At the nose of a robot mower a small coil reads the signal of a wire buried round the lawn. It needs a base on the wooden deck.

Take the middle of the deck's front edge as the datum. The coil's axis is upright, 10 mm behind the edge and 30 to the left. Its rubber boot is 20 mm across and ends below in a peg 6 mm across and 5 long, which is glued in. The deck is 9 mm thick, with one pilot hole 10 behind the datum for a 3 mm wood screw. Spring blocks stand on the deck from 51 mm out on both sides. The bumper's face comes to 1.5 mm ahead of the edge when pushed in.

Keep metal away from the coil. Only the coil's own weight loads the base. Ten a year.

Wood keeps metal away from the coil and costs almost nothing, so the base is a strip of beech, routed with the grain along its length and painted.

It is 18 mm wide. Centred 10 behind the edge, it ends 1 mm inside the deck and stays clear of the bumper. Its 90 mm length leaves 6 to each spring block. The corners have a 2 mm radius.

One countersunk hole in the middle takes the 3 mm screw, 30 mm from the coil's axis. With a thickness of 9 mm, a 16 mm screw bites 7 into the deck without coming through.

The peg's hole is 6.1 mm across and 6 deep. That gives the glue 0.05 mm all round and 1 mm below the peg, with 3 mm of wood left under it.

CAD program (CadQuery, mm):

```python
"""Coil base. The origin is the middle of its underside, on the deck 10 mm behind the middle of the front edge; X runs forward, Y to the left, Z up."""

import cadquery as cq

COIL_BASE = (18, 90, 9)
COIL_Y = 30
COIL_PEG_D = 6
COIL_PEG_L = 5
WOOD_CLEAR = 3.4
WOOD_SINK = 6

base = (
    cq.Workplane("XY")
    .box(*COIL_BASE, centered=(True, True, False))
    .edges("|Z")
    .fillet(2)
    .faces(">Z")
    .workplane(origin=(0, 0, COIL_BASE[2]))
    .cskHole(WOOD_CLEAR, WOOD_SINK, 90)
    .moveTo(0, COIL_Y)
    .hole(COIL_PEG_D + 0.1, COIL_PEG_L + 1)
)

result = base
```
